- Carries the turning bell of a drone's lift motor in its two bearings, and centres the propeller on top.
- Heights run upward from one datum on the motor's axis.
- Bearings: 12 mm bore, 8 mm wide, at z = 29 to 37 and 58 to 66.
- Bell: aluminium, with a 12 mm bore from z = 66 to its top face at 83. It must never creep on the shaft.
- Propeller: a 4 mm plate on that top face with a 14.2 mm hole. Above it, 24 mm across is free. Its screws go into the bell, so no torque passes through the shaft.
- Bell and bearings must be held together from below, and come apart again for service.
- Loads: 179 N of upward pull; 13 N m of bending, alternating once a turn, up to 3,800 rpm.
- Wet with spray. Every gram flies.
- 12,000 a year.

Upward pull sets the layout. I give the shaft a 14 mm head that sits on the bell's top face, and a circlip groove just under the lower bearing. The propeller lifts the bell, the bell lifts the head, and the circlip passes the 179 N to the bearing, so the press fit carries none of it.

The head is 6 mm high: it centres the 4 mm plate with 0.2 mm of play and ends in the free space above.

Below the head the shaft is 12.03 mm across, 0.03 mm tight in the bell, and 12.00 mm through the bearings. A 7 mm bore, 54 mm deep from below, saves about 16 g. At the upper bearing the hollow section still carries 13 N m at 13,000 / 150 = 87 MPa.

Stainless 303 stands the spray and cuts cleanly. The piece is turned from bar in one chucking, which keeps head, seat and journal in line, and the two fits are then ground. If the bell's seat ran square into the head, a grinding wheel couldn't leave that corner sharp: its radius would ride on the edge of the bell's bore and hold the head up, where the 1 mm circlip has only 0.1 mm to spare in its groove. So the wheel runs out in a relief groove right under the head, 2 mm wide and 0.2 mm deep. Below it, 13.5 mm of full seat grips the bell.

CAD program (CadQuery, mm):

```python
"""Motor shaft."""

import math
import cadquery as cq


def slope(angle):
    return math.tan(math.radians(angle))


MAIN_BEARING = (12, 28, 8)
BEARING_Z = (29, 58)
PROP_SEAT = 83
BELL_HUB = BEARING_Z[1] + MAIN_BEARING[2]
SHAFT_BORE, SHAFT_HOLLOW = 7, 54  # drilled from below for lightness
SHAFT_END, SHAFT_PRESS, SPIGOT_D, CLIP_GROOVE = 25, 0.03, 14, (11.5, 1.1)  # groove to DIN 471
HUB_PLATE = 4
HEAD_RELIEF = 2, 0.2  # width and depth of the groove under the head, where the grinding wheel runs out
FRONT = "XZ"  # x across, z up; its normal points to -y


def turned(profile):
    """The profile (r, z) revolved about z."""
    return cq.Workplane(FRONT).polyline(profile).close().revolve(360, (0, 0, 0), (0, 1, 0))


def shaft_profile():
    """(r, z) from the circlip's end up to the head, which centres the propeller."""
    r, fat, top = MAIN_BEARING[0] / 2, (MAIN_BEARING[0] + SHAFT_PRESS) / 2, PROP_SEAT + HUB_PLATE + 2
    wide, deep = HEAD_RELIEF
    return [(r - 0.6, SHAFT_END), (r, SHAFT_END + 0.6), (r, BELL_HUB + 0.5), (fat, BELL_HUB + 1.5),
            (fat, PROP_SEAT - wide), (fat - deep, PROP_SEAT - wide), (fat - deep, PROP_SEAT), (SPIGOT_D / 2, PROP_SEAT), (SPIGOT_D / 2, top)]


profile, (groove, wide) = shaft_profile(), CLIP_GROOVE
shaft = turned([(0, SHAFT_END), *profile, (0, profile[-1][1])])
r, point = SHAFT_BORE / 2, SHAFT_END + SHAFT_HOLLOW
shaft = shaft.cut(turned([(0, SHAFT_END), (r, SHAFT_END), (r, point - r * slope(20)), (0, point)]))
shaft = shaft.cut(turned([(groove / 2, BEARING_Z[0]), (groove, BEARING_Z[0]), (groove, BEARING_Z[0] - wide), (groove / 2, BEARING_Z[0] - wide)]))

result = shaft
```
